Dirt along skirting boards lies outside the reach of a round cleaning robot. This rotating brush, on the left of the nose, sweeps it inward. Please design its body; the bristles are bought.

Heights are above the floor, on the shaft's axis.
- Shaft: hexagon, 6 mm across flats, from 13 to 17.5; its end has an M2.5 thread, 5.5 deep.
- Belly: 8 high. Round the shaft it has a hollow with its roof at 17.5, which falls back to the belly some 28 mm out.
- Bristles: three bundles 2.5 mm thick, to be held 7 mm deep, with 45 mm free. They must brush the floor and reach at least 65 mm from the axis.

It turns at 140 rpm and jams at 0.15 N m. Owners replace it when worn. 60,000 a year, without spares.

The bristles have to start high, inside the hollow, and still leave under a belly only 8 mm up. So three arms droop by 28° from a domed hub. Their ends lie 28 mm out and about 5 mm above the floor at their middle. With 45 mm of bristle, which bends outward along the floor, the brush reaches about 72 mm.

PA6 is tough and grips the anchor wires of the bundles, which are driven into 2.5 mm holes, 7 mm deep, in the arms' ends. The arms measure 5 x 4.2 mm. They are stiff, and their lower edges pass about 3 mm above the floor, so knocks on door bars need a test.

A hexagon socket, 6.15 mm across flats, takes the torque. One screw from below only holds the brush on, and bears on a 1.6 mm floor under the shaft's end. An owner changes it with a screwdriver.

A ring-shaped hollow in the hub's top keeps the moulded walls thin.

CAD program (CadQuery, mm):

```python
"""Left side brush. The shaft's axis is z, and the floor lies at z = 24."""

from math import cos, pi, radians, tan
import cadquery as cq

THIN = 1.6
DRAFT = 0.6
DROOP = 28
SWEEP = 2
HEX_AF, BRUSH_SHAFT_STEPS = 6, (37, 41.5, 46.9, 52, 61.2)

BRUSH_ARM_ROOT, BRUSH_ARM_L, TUFT_ROOT = (11, 38), 19, (2.5, 7)
BRUSH_ARMS = [
    cq.Location((0, 0, 0), (0, 0, 1), 120 * k)
    * cq.Location((BRUSH_ARM_ROOT[0], SWEEP, BRUSH_ARM_ROOT[1]), (0, 1, 0), DROOP)
    for k in range(3)
]

seat = BRUSH_SHAFT_STEPS[0]

brush = (
    cq.Workplane("XZ")
    .moveTo(4, 33.4)
    .threePointArc((9.6, 35.2), (13, 39.6))
    .lineTo(13, 40.6)
    .lineTo(0, 40.6)
    .lineTo(0, 33.4)
    .close()
    .revolve(360, (0, 0, 0), (0, 1, 0))
)

arm = (
    cq.Workplane("XY", origin=(-0.4, 0, 0))
    .box(BRUSH_ARM_L + 0.4, 5, 4.2, centered=(False, True, True))
    .edges("|X")
    .fillet(0.8)
)
for place in BRUSH_ARMS:
    brush = brush.union(cq.Workplane(obj=arm.val().moved(place)))

moat = (
    cq.Workplane("XZ")
    .polyline([(5.2, 41), (5.3, 35.8), (8.6, 37), (11, 39.8), (11.1, 41)])
    .close()
    .revolve(360, (0, 0, 0), (0, 1, 0))
)
brush = brush.cut(moat)

# The hexagonal socket narrows from its mouth down to the seat.
mouth = HEX_AF + 0.15 + 2 * (42 - seat) * tan(radians(DRAFT))
socket = (
    cq.Workplane(cq.Plane(origin=(0, 0, 42), xDir=(1, 0, 0), normal=(0, 0, -1)))
    .polygon(6, mouth / cos(pi / 6))
    .extrude(42 - seat, taper=DRAFT)
)
recess = cq.Workplane("XY", origin=(0, 0, 30)).circle(5.4 / 2).extrude(seat - THIN - 30)
bore = cq.Workplane("XY", origin=(0, 0, 30)).circle(2.8 / 2).extrude(10)
brush = brush.cut(socket).cut(recess).cut(bore)

tuft = (
    cq.Workplane("YZ", origin=(BRUSH_ARM_L - TUFT_ROOT[1], 0, 0))
    .circle(TUFT_ROOT[0] / 2)
    .extrude(10)
)
for place in BRUSH_ARMS:
    brush = brush.cut(cq.Workplane(obj=tuft.val().moved(place)))

result = brush
```
